A carton cart has a closed rail round its deck that people push by and that takes the blow when the cart is backed into something, at most 530 N in the middle of an end. Design the piece that makes one end of this rail and half of both sides; two of them meet at the cart's mid-length. From there the deck reaches 404 mm to its end, it is 574 mm wide with corners of 20.5 mm radius, and square posts stand along both sides with their outer faces 288 mm from the centre line, up to 382 mm apart. The cart is wiped wet every day, and 20 pieces a year are needed.

A hand rail wants a round section, so this is a U bent from 304 tube of 19 x 2 mm. A closed ring needs a joint somewhere. Splitting it at mid-length gives two equal pieces with two bends each, and puts the welds on the straight sides instead of in a corner.

The tube's centre line runs 297.5 mm from the cart's centre, so its side touches the posts at 288 mm and can be welded there. The legs are 416 mm long to the end run's centre line, which leaves 2.5 mm to the deck's end.

The bends have a 30 mm centre-line radius. Their inner side is then 20.5 mm, the same as the deck's corners, so the gap stays narrow all round.

If 530 N meets the middle of the 595 mm end run, and its ends only rest, the bending is 79 N m. Over 412 mm³ that is 191 MPa, just under the yield of 304. The welded posts and the corners stiffen it further.

The model, in OpenSCAD:

```openscad
// Rim half.

$fn = 96;

RIM_D = 19;
RIM_WALL = 2;
RIM_R = 30;
RIM_FRONT = 228;
RIM_BACK = 1060;
CART_Y = 288;
RIM_Y = CART_Y + RIM_D / 2;
RIM_LEG = (RIM_BACK - RIM_FRONT) / 2;
leg = RIM_LEG;
eps = 0.01;

// Solid round bar along the U-shaped path, its open ends extended by ext
module bar(r, ext = 0) {
    step = 360 / $fn;
    bend_x = leg - RIM_R;
    bend_y = RIM_Y - RIM_R;

    // Each section: bend centre x, y and heading
    sections = concat(
        [[-ext, -bend_y, 0]],
        [for (a = [0 : $fn / 4]) [bend_x, -bend_y, a * step]],
        [for (a = [$fn / 4 : $fn / 2]) [bend_x, bend_y, a * step]],
        [[-ext, bend_y, 180]]
    );
    last = len(sections) - 1;

    points = [
        for (s = sections, j = [0 : $fn - 1])
            let (d = RIM_R + r * cos(j * step))
            [s[0] + d * sin(s[2]), s[1] - d * cos(s[2]), r * sin(j * step)]
    ];
    sides = [
        for (i = [0 : last - 1], j = [0 : $fn - 1])
            let (k = (j + 1) % $fn)
            [i * $fn + j, i * $fn + k, (i + 1) * $fn + k, (i + 1) * $fn + j]
    ];
    caps = [
        [for (j = [0 : $fn - 1]) $fn - 1 - j],
        [for (j = [0 : $fn - 1]) last * $fn + j]
    ];

    polyhedron(points = points, faces = concat(sides, caps), convexity = 4);
}

difference() {
    bar(RIM_D / 2);
    bar(RIM_D / 2 - RIM_WALL, eps);
}
```
